This is the body of an electric steering jack. Inside it a carrier slides on two phenolic guide rings, 59.9 mm in diameter, 15 mm wide and 152 mm apart. A steel block stands on the carrier and passes out through the top of the body to the tie rods. The block's stem is 24 mm wide and 44 mm long, with 8 mm corners.

Datum is the body's middle. The block's centre position is 30 mm to one side, and it works 52 mm each way from there. The body itself must stop it 2 mm later, against a jack force of 6 kN. Each ring presses on the bore with up to 3 kN, and both rings cross the opening.

End blocks with inner faces 290 mm apart hold the body in sockets 8 mm deep. Rubber bellows with 70 mm cuffs seal on its outside. Ten a year, outdoors.

A sliding bore normally means boring and honing. Drawn aluminium cylinder tube of 70 x 60 mm comes with a bore fit for guide rings, so this piece is only faced and slotted. The 60 mm bore leaves the rings 0.1 mm of play, and the bellows' cuffs fit the outside.

It is 306 mm long: 290 between the end blocks and 8 in each socket. The ends are faced square because they set the blocks parallel.

The slot is 24.4 mm wide, 0.2 clear on each side of the stem. Its length is 44 + 2 x 54 = 152 mm, centred 30 mm off the middle, so its ends are the hard stops. Their corners have the stem's 8 mm radius. Even if only the 8 mm flat between the stem's corners takes the blow, 6 kN on 8 x 5 mm is 150 MPa, which the alloy bears without yielding.

The slot's inner edges are rounded by hand, or they would shave the rings.

The part in build123d (millimetres):

```python
"""Jack casing."""

from functools import cache
from build123d import *

JACK_STROKE = 52
JACK_OVERRUN = 2
JACK_HALF = 145
JACK_SOCKET = 8
JACK_SHIFT = 30  # from the body's middle to the block's centre position, along +z
CASING_D, CASING_BORE = 70, 60  # drawn cylinder tube
BLOCK_W = 24
BLOCK_STEM = 44
BLOCK_CORNER = 8
MIDDLE = [(0, 0)]
CUT = Mode.SUBTRACT


def pad(length, width, z0, z1, corner=0, points=MIDDLE, plane=Plane.XY, mode=Mode.ADD):
    with BuildSketch(plane.offset(z0)) as outline:
        with Locations(*points):
            RectangleRounded(length, width, corner) if corner else Rectangle(length, width)
    extrude(outline.sketch, z1 - z0, dir=plane.z_dir, mode=mode)


def boss(d, z0, z1, points=MIDDLE, plane=Plane.XY, mode=Mode.ADD):
    with BuildSketch(plane.offset(z0)) as outline:
        with Locations(*points):
            Circle(d / 2)
    extrude(outline.sketch, z1 - z0, dir=plane.z_dir, mode=mode)


def holes(d, z0, z1, points=MIDDLE, plane=Plane.XY):
    boss(d, z0, z1, points, plane, CUT)


def round_tube(d, wall, z0, z1, plane=Plane.XY):
    boss(d, z0, z1, plane=plane)
    holes(d - 2 * wall, z0, z1, plane=plane)


@cache
def make_jack_casing():
    """z runs along the bore from the body's middle, and y points up. The slot's ends are the hard stops. Its inner edges are rounded by hand, for the guide rings to pass"""
    half = JACK_HALF + JACK_SOCKET
    with BuildPart() as casing:
        round_tube(CASING_D, (CASING_D - CASING_BORE) / 2, -half, half)
        pad(BLOCK_W + 0.4, BLOCK_STEM + 2 * (JACK_STROKE + JACK_OVERRUN), -CASING_D, 0, BLOCK_CORNER, [(0, JACK_SHIFT)], Plane.XZ, CUT)
    return casing.part


result = make_jack_casing()
```
